A small camera hangs in a drone's nose between two round posts, and this piece holds one side of it. One design should serve left and right. The origin is a post's axis at mid height; x points away from the camera, y toward the tail.

- Post: 6 mm diameter, 25 mm long between two plates.
- Camera side face at x = -5. Its pivot is at y = 7.5, z = 0: an M2 thread with a 6 mm screw and a 5 mm washer.
- The camera weighs 7 g and is tilted by hand. It must then stay put by clamping alone, through vibration.
- The piece goes over the post before the upper plate is fitted, and needs no tools there.
- Outdoor use, 2,000 a year.

A sleeve joined to a flat cheek, for a load of a few grams, is a natural print: PA12 powder needs no supports or tooling for 2,000 a year.

The two plates trap the sleeve on the post. At the full 25 mm it would have no play between them: a powder print varies by about 0.3 mm, and a long one would hold the upper plate off the post, with its screw clamping on nylon that creeps. Sleeve and cheek are therefore 24.5 mm high, and a washer of 1 mm closed-cell foam goes over the post on top of the sleeve. The gap there is 0.2 to 0.8 mm, so the plate seats on the post, and the foam is always squeezed and keeps the camera from rattling up and down. The piece rests on the lower plate with its pivot about 0.25 mm low, which doesn't matter to a camera that is tilted by hand. The 6.2 mm bore has a lead-in at both ends, but only 0.2 mm of play on the post, less than a print may vary. It is therefore reamed to 6.2 mm after printing; then it slides on easily. The outside is 9.8 mm, which stays 0.1 mm clear of the camera's side and 0.4 mm clear of the pivot's washer.

The cheek is 3 mm thick and lies flat against the camera, so the screw clamps it over an area and friction holds the tilt. With the washer, the 6 mm screw still enters the camera by 2.7 mm. Everything is symmetrical about mid height: turned over, the same piece fits the other side. A slot opens the front of the sleeve.

The part in OpenSCAD (millimetres):

```openscad
// Camera cheek. About a nose standoff, at mid height; turned over, it serves on the other side.

$fn = 96;
eps = 0.01;

BAY = 25;
HEIGHT = BAY - 0.5;  // a print varies by 0.3; a foam washer on top of the sleeve fills the gap
NOSE_POST = [14.5, -207];
CAMERA_W = 19;
PIVOT_Y = -199.5;
SLEEVE_D = 9.8;
SLEEVE_BORE = 6.2;  // the bore is reamed after printing
CHEEK = 3;

face = CAMERA_W / 2 - NOSE_POST[0];
pivot = PIVOT_Y - NOSE_POST[1];

module sleeve_bore() {
    r = SLEEVE_BORE / 2;
    lead = 0.3;
    rotate_extrude()
        polygon([
            [0, -eps], [r + lead, -eps], [r + lead, 0], [r, lead],
            [r, HEIGHT - lead], [r + lead, HEIGHT], [r + lead, HEIGHT + eps], [0, HEIGHT + eps]
        ]);
}

module plate() {
    corner = 4;
    translate([face, 0, 0])
        rotate([90, 0, 90])
            linear_extrude(CHEEK)
                difference() {
                    hull() {
                        translate([1.5, -HEIGHT / 2])
                            square([1, HEIGHT]);
                        for (side = [-1, 1])
                            translate([pivot + 5 - corner, side * (HEIGHT / 2 - corner)])
                                circle(corner);
                    }
                    translate([pivot, 0])
                        circle(d = 2.2);
                }
}

// window in the front of the sleeve
module window() {
    length = 15;
    width = 4.5;
    rotate([90, 0, 0])
        linear_extrude(SLEEVE_D)
            hull()
                for (side = [-1, 1])
                    translate([0, side * (length - width) / 2])
                        circle(d = width);
}

difference() {
    union() {
        plate();
        cylinder(d = SLEEVE_D, h = HEIGHT, center = true);
    }
    translate([0, 0, -HEIGHT / 2])
        sleeve_bore();
    window();
}
```
